Clean air leaves a robot vacuum's removable dust bin through a slot 80 mm wide and 7 mm high, with 1 mm corner radii, and enters a fixed duct with the same opening. The duct's flat face reaches only 2.5 mm below its opening, but at least 3.5 mm beyond it on the other three sides. The faces stand 3.4 mm apart when the bin is latched. Round its slot the bin has a bead 1.2 mm wide and 1.4 mm high, centred 1.75 mm outside the slot's edge. The joint must hold 2,000 Pa of suction, stay on the duct when the bin is pulled straight off, and close under a thumb's push, for years of regular emptying. One goes into each robot, 100,000 a year.

Soft foam takes up moulding errors in both faces with little force, and a flat ring can be cut from a web on a steel-rule die with hardly any tooling cost. Adhesive on its back holds it to the duct.

The bead leaves 3.4 − 1.4 = 2 mm, so I make the ring 3 mm thick. The bead then squeezes it by 1 mm, a third of its thickness: enough to seal without crushing the foam flat. The rest of the bin's face stays 0.4 mm clear, so only the narrow bead has to be pushed in.

The ring is 3.5 mm wide all round, which puts the bead on its middle line and leaves over 1 mm of foam on each side for errors in position. Below the slot the duct's 2.5 mm wouldn't back all of that foam: the ring would hang 3.5 − 2.5 = 1 mm over the edge of the duct's face, and the bead, which reaches 1.75 + 0.6 = 2.35 mm out, would have only 0.15 mm of backing to spare. A bin that sits slightly low would bend the foam away there and leak, so I ask the duct's designer for a lip 1 mm deep, down from its lower front edge, flush with the face, as thick as the wall above it and along the ring's whole 87 mm. It backs the ring to its edge and leaves the bead 3.5 − 2.35 = 1.15 mm to spare. The ring's opening matches the slot, so no edge stands in the air stream.

The part in FreeCAD (millimetres):

```python
"""Outlet gasket."""

import FreeCAD as App
import Part
from FreeCAD import Vector

OUTLET_L = 80
OUTLET_W = 7
LAND = 3.5
PORT_GASKET_T = 3


def plaque(length, width, height, r, grow=0):
    size_x, size_y = length + 2 * grow, width + 2 * grow
    box = Part.makeBox(size_x, size_y, height, Vector(-size_x / 2, -size_y / 2, 0))
    corners = [e for e in box.Edges if e.BoundBox.ZLength > height / 2]
    return box.makeFillet(r + grow, corners)


thickness = PORT_GASKET_T
outer = plaque(OUTLET_L, OUTLET_W, thickness, 1, LAND)
inner = plaque(OUTLET_L, OUTLET_W, thickness, 1)

ring = outer.cut(inner)

result = ring
Part.show(result)
```
